Beside the main fins of a processor's heat sink, between the heads of its mounting screws and clips, there are four free patches. Fill each with extra cooling surface.

One patch, measured from its edges: 38 mm along the air stream, between two screw heads, and 17.4 mm across it, between the main fins and a duct wall. The cover is 22.7 mm above the base. The base is flat, nickel-plated copper, and your piece will be soldered to it.

Air of up to about 55 °C is drawn straight through by fans with 500 Pa for the whole server, so don't choke it. Apart from handling there is no load. Each server has two sinks, which makes 320,000 pieces a year.

Thin plates along the air stream give the most surface in a small patch. The stack has eleven, each 33 mm long, 21.5 mm high and 0.3 mm thick. At 1.5 mm pitch the gaps are 1.2 mm, and the two faces of all plates add up to 11 x 2 x 33 x 21.5 = 15,600 mm².

An extrusion can't have walls this thin and tall, so the plates are stamped from half-hard 1050 aluminium strip and zipped together. Each has a flange along its whole foot, which spaces it from the next. Together the flanges make a closed floor, 33 x 15.3 mm, for the solder. On top, two rows of locking flanges, 6 mm wide, keep the plates upright.

Aluminium doesn't take ordinary solder, so the plates are nickel-plated.

The stack leaves 5 mm in all between the screw heads and 1.2 mm under the cover.

The model, in FreeCAD:

```python
"""Side fins."""

import FreeCAD as App
import Part
from FreeCAD import Vector

FIN_T, FIN_PITCH, FIN_H, LOCK_W = 0.3, 1.5, 21.5, 6
SIDE_FINS = (33, 11, (-6, 6))


def fin_stack(length, count, locks):
    """Zipped plates across Y, flanged all along the foot and at each lock row on top."""
    width = (count - 1) * FIN_PITCH + FIN_T
    fins = [
        Part.makeBox(length, FIN_T, FIN_H, Vector(-length / 2, i * FIN_PITCH - width / 2, 0))
        for i in range(count)
    ]
    foot = Part.makeBox(length, width, FIN_T, Vector(-length / 2, -width / 2, 0))
    flanges = [
        Part.makeBox(LOCK_W, width, FIN_T, Vector(x - LOCK_W / 2, -width / 2, FIN_H - FIN_T))
        for x in locks
    ]
    return foot.multiFuse(fins + flanges).removeSplitter()


result = fin_stack(*SIDE_FINS)
Part.show(result)
```
